A gear wheel is needed to take the drive from a 10-tooth hardened pinion (module 0.3, 20 degrees, shift +0.42) at 7.2 mm centres, at a ratio of 3.8 to 1, and pass 0.13 N m at stall to the last pinion of a small servo. It sits on that pinion's 3.025 mm spigot, against its teeth; measured from this contact face, the driving pinion covers the first 1.65 mm, and a collar on the output shaft begins at 1.8 mm. The shaft itself is 4.2 mm across and only 8.2 mm away on the other side. Speed reaches 460 rpm in grease, and the yearly need is 200,000.

At stall the teeth carry 0.13 N m / 5.7 mm = 23 N, and the driving pinion allows no more than 1.65 mm of face. I make the wheel 1.5 mm thick. With a form factor near 0.3, the root stress is 23 / (1.5 x 0.3 x 0.3) = 170 MPa. Brass would bear that, but its flanks would be pressed well past yield, so I choose 42CrMo4. As sold, at about 30 HRC, it can still be turned and hobbed, and needs no hardening that might warp a thin disc.

The ratio asks for 38 teeth. Shifted by -0.42 to suit the pinion, they measure 11.75 mm over the tips and pass the shaft with 0.2 mm to spare. The bore is reamed to 3.0 mm for a press fit, with a 0.1 mm countersink to start the spigot. Thinning the teeth by 0.03 mm gives the mesh its play.

CAD program (build123d, mm):

```python
"""Wheel 3. z = 0 is the face against its own pinion's teeth; the brief's distances from that face run toward -z."""

import math
from build123d import *

FAST_STAGE = (0.3, 10, 38, 0.42, 20)
LAST_STAGE = (0.4, 11, 30, 0.3, 25)  # coarse, stout teeth for the brass output wheel
STAGES = [FAST_STAGE] * 3 + [LAST_STAGE]
BACKLASH = (0.055, 0.04, 0.03, 0.025)  # taken off the wheels' teeth: most in the fast stages, which must not run tight on moulded centres; with the play on the pins it is under 1 degree at the output
WHEELS = [(m, z2, -shift, thinning, angle) for (m, _, z2, shift, angle), thinning in zip(STAGES, BACKLASH)]
EDGE = 0.1
SPIGOT_3_D = 3.0
WHEEL_3_T = 1.5


def tip_d(module, teeth, shift, *_):
    return module * (teeth + 2 + 2 * shift)


def toothed(module, teeth, shift, thinning, pressure_angle):
    """The outline of an involute spur gear, 2.25 modules deep, with a tooth on +x."""
    alpha = math.radians(pressure_angle)
    tip = tip_d(module, teeth, shift) / 2
    root, base = tip - 2.25 * module, module * teeth / 2 * math.cos(alpha)
    involute = lambda a: math.tan(a) - a
    half = lambda r: (math.pi / 2 + 2 * shift * math.tan(alpha) - thinning / module) / teeth + involute(alpha) - involute(math.acos(min(base / r, 1)))
    polar = lambda r, a: (r * math.cos(a), r * math.sin(a))
    start = max(root, base) if base - root > 0.02 else root
    flank = [start + share * (tip - start) for share in (0, 0.12, 0.35, 0.65, 1)]
    edges = []
    for k in range(teeth):
        a, pitch = 2 * math.pi * k / teeth, 2 * math.pi / teeth
        for side in (-1, 1):
            edges.append(Edge.make_spline([Vector(polar(r, a + side * half(r))) for r in flank]))
            if start > root:
                edges.append(Edge.make_line(polar(root, a + side * half(root)), polar(start, a + side * half(start))))
        edges.append(Edge.make_three_point_arc(polar(tip, a - half(tip)), polar(tip, a), polar(tip, a + half(tip))))
        edges.append(Edge.make_three_point_arc(polar(root, a + half(root)), polar(root, a + pitch / 2), polar(root, a + pitch - half(root))))
    outline = Face(Wire(edges))
    return outline if outline.normal_at().Z > 0 else -outline


gear = WHEELS[2]
thickness = WHEEL_3_T
bore = SPIGOT_3_D

with BuildPart() as wheel:
    extrude(toothed(*gear), amount=-thickness)
    CounterSinkHole(bore / 2, bore / 2 + EDGE, thickness, 90)

result = wheel.part
```
